A tilting camera works inside a sealed housing, and this part is the window and cover over it. Datum: the base's flat rim is z = 0, and the tilt axis runs along x at z = 19.7 mm.
- The head sweeps a 14.5 mm radius about the axis, out to x = ±13.4 mm.
- Fixed arms reach x = ±24.3 mm, with 8.2 mm rounds about the axis.
- The lens sees 160 degrees, from 10.3 mm off the axis, over 165 degrees of tilt.
- A seal groove 1.5 mm wide in the rim must be covered; its 1 mm round cord stands 0.25 mm proud. The groove's centreline crosses y = ±18.06 mm on 64.35 mm arcs, passes into 30.35 mm arcs 13 degrees either side, and ends straight at x = ±26.85 mm.
- M1.6 threads: (±15.1, ±19.1) and (±30.1, 0) mm. Screw heads are 3.2 mm across.
- Room: 75 mm along x, 50 mm along y.
- Sun, spray, -10 to +50 C, 1 m of water.
- 20,000 a year.

The camera should look through the same shape over most of its tilt, so the window is an arc turned about the tilt axis. Its outside radius is 17.4 mm in the middle. With a 1.2 mm wall, that leaves 1.7 mm round the head's sweep in the middle and at least 0.2 mm at its ends.

A full sphere round the arms would be more than 52 mm wide and break the 50 mm limit. I close the barrel with nearly flat ends 26.5 mm from the middle, which clear the arms by over half a millimetre.

Clear polycarbonate takes knocks, and injection moulding suits 20,000 a year. Plain grades yellow in the sun, so it must be an optical, UV-stabilised grade with a hard coat. Below the axis the walls run straight down with 1 degree of draft, so the part leaves a plain two-part mould.

A 2 mm flange stands 1.8 mm beyond the foot and covers the seal's groove, whose outer edge lies 1.1 mm out. Six ears carry the screws. They are raised to 2.7 mm and counterbored 0.9 mm, which leaves 1.8 mm of plastic under each head. Corners at the flange have 0.5 mm fillets.

The model, in CadQuery:

```python
"""Dome."""

import math
import cadquery as cq

AXIS_H = 19.7  # tilt axis over the base's rim
DRAFT_LONG = 1
CAST_R = 0.5  # inside corners
CLEAR_D = 1.8
CROWN_R = 17.4
CROWN_ARC = 64
FLANK_ARC = 30
KNEE = 13  # degrees at which the two arcs meet
DOME_END = 26.5
DOME_EDGE = 1.6
DOME_WALL = 1.2
FLANGE_W = 1.8
FLANGE_T = 2
EAR_R = 2.4
EAR_BLEND = 1.2
DOME_EAR_H = 2.7
EAR_SINK_D, EAR_SINK = 3.4, 0.9
SIDE_EAR = (15.1, 19.1)
END_EAR = 30.1


def sin(degrees):
    return math.sin(math.radians(degrees))


def cos(degrees):
    return math.cos(math.radians(degrees))


def tan(degrees):
    return math.tan(math.radians(degrees))


def four(x, y):
    """A place and its mirror images in the other three quarters."""
    return [(x, y), (-x, y), (-x, -y), (x, -y)]


def toward(centre, place, distance):
    """The point at that distance from the centre, on the way to the place."""
    part = distance / math.dist(centre, place)
    return tuple(c + part * (p - c) for c, p in zip(centre, place))


def meet(a, a_r, b, b_r):
    """Where two circles meet, on the left as seen from a to b."""
    d = math.dist(a, b)
    along = (a_r**2 - b_r**2 + d**2) / (2 * d)
    aside = math.sqrt(a_r**2 - along**2)
    ux, uy = (b[0] - a[0]) / d, (b[1] - a[1]) / d
    return a[0] + along * ux - aside * uy, a[1] + along * uy + aside * ux


EARS = [*four(*SIDE_EAR), (END_EAR, 0), (-END_EAR, 0)]
FOOT_R = CROWN_R + (AXIS_H - FLANGE_T) * tan(DRAFT_LONG)


def flank_centre(crown):
    return (CROWN_ARC - FLANK_ARC) * sin(KNEE), crown - CROWN_ARC + (CROWN_ARC - FLANK_ARC) * cos(KNEE)


def barrel_section(plane, crown, out, bottom):
    """What lies under the dome's line along the axis, down to y = bottom.

    The line has the height crown in the middle and is set off by out."""
    x, y = flank_centre(crown)
    r = FLANK_ARC + out
    last = math.degrees(math.asin((DOME_END + out + 1 - x) / r))
    end, middle, knee = [(x + r * sin(a), y + r * cos(a)) for a in (last, (last + KNEE) / 2, KNEE)]
    return (
        cq.Workplane(plane)
        .moveTo(end[0], bottom)
        .lineTo(*end)
        .threePointArc(middle, knee)
        .threePointArc((0, crown + out), (-knee[0], knee[1]))
        .threePointArc((-middle[0], middle[1]), (-end[0], end[1]))
        .lineTo(-end[0], bottom)
        .close()
    )


def eared_plan(out, height):
    """The outline of the dome's foot, set off by out, with the six screw ears blended in.

    It is drawn at that height, and drawn in by the draft."""
    draft = height * tan(DRAFT_LONG)
    crown, crown_r = (0, FOOT_R - CROWN_ARC), CROWN_ARC + out - draft
    flank, flank_r = flank_centre(FOOT_R), FLANK_ARC + out - draft
    end = DOME_END + out - draft
    corner_r = max(DOME_EDGE + out, 1) - draft
    ear_r, blend_r = EAR_R - draft, EAR_BLEND + draft
    reach = ear_r + blend_r

    # centres of the corner and of the blends beside the ears
    corner_x = end - corner_r
    corner = (corner_x, flank[1] + math.sqrt((flank_r - corner_r) ** 2 - (corner_x - flank[0]) ** 2))
    end_blend = (end + blend_r, math.sqrt(reach**2 - (END_EAR - end - blend_r) ** 2))
    flank_blend = meet(SIDE_EAR, reach, flank, flank_r + blend_r)
    crown_blend = meet(crown, crown_r + blend_r, SIDE_EAR, reach)

    quarter = [
        toward((END_EAR, 0), end_blend, ear_r),
        (end, end_blend[1]),
        (end, corner[1]),
        toward(flank, corner, flank_r),
        toward(flank, flank_blend, flank_r),
        toward(SIDE_EAR, flank_blend, ear_r),
        toward(SIDE_EAR, crown_blend, ear_r),
        toward(crown, crown_blend, crown_r),
    ]
    half = quarter + [(-x, y) for x, y in reversed(quarter)]
    points = half + [(-x, -y) for x, y in half]

    outline = cq.Workplane("XY", origin=(0, 0, height)).moveTo(*points[1])
    for i in [*range(2, len(points)), 0, 1]:
        if i % len(half) in (2, len(half) - 2):  # the straight ends
            outline = outline.lineTo(*points[i])
        else:
            outline = outline.tangentArcPoint(points[i], relative=False)
    return outline.close().val()


def dome_body(out):
    """The dome as a full body: its outside at out = 0, the room within at out = -DOME_WALL."""
    lean = cq.Plane(origin=(0, 0, AXIS_H), xDir=(1, 0, 0), normal=(0, -sin(DRAFT_LONG), cos(DRAFT_LONG)))
    leg = barrel_section(lean, CROWN_R, out, -1).extrude(-(AXIS_H + 2))
    crown = barrel_section(lean, CROWN_R, out, 0).revolve(180 - 2 * DRAFT_LONG, (0, 0, 0), (1, 0, 0))

    end, top = DOME_END + out, 2 * AXIS_H + 5
    low = end + FLANGE_T * tan(DRAFT_LONG)
    high = end - (top - FLANGE_T) * tan(DRAFT_LONG)
    between_ends = (
        cq.Workplane("XZ")
        .polyline([(-low, 0), (low, 0), (high, top), (-high, top)])
        .close()
        .extrude(2 * CROWN_R, both=True)
    )
    return (
        leg.union(leg.mirror("XZ"))
        .union(crown)
        .intersect(between_ends)
        .faces("<X or >X")
        .edges("not <Z")
        .fillet(DOME_EDGE + out)
    )


outside, room = dome_body(0), dome_body(-DOME_WALL)
flange = cq.Solid.makeLoft([eared_plan(FLANGE_W, 0), eared_plan(FLANGE_W, FLANGE_T)], True)

dome = cq.Workplane(obj=flange).union(outside)
foot = dome.faces("+Z").val().innerWires()[0]
dome = dome.newObject(foot.Edges()).fillet(CAST_R)

ears = (
    cq.Workplane("XY", origin=(0, 0, FLANGE_T))
    .pushPoints(EARS)
    .circle(EAR_R - 0.1)
    .extrude(DOME_EAR_H - FLANGE_T, taper=DRAFT_LONG)
)
dome = (
    dome.union(ears)
    .cut(room)
    .copyWorkplane(cq.Workplane("XY", origin=(0, 0, DOME_EAR_H)))
    .pushPoints(EARS)
    .cboreHole(CLEAR_D, EAR_SINK_D, EAR_SINK, DOME_EAR_H)
)

result = dome
```
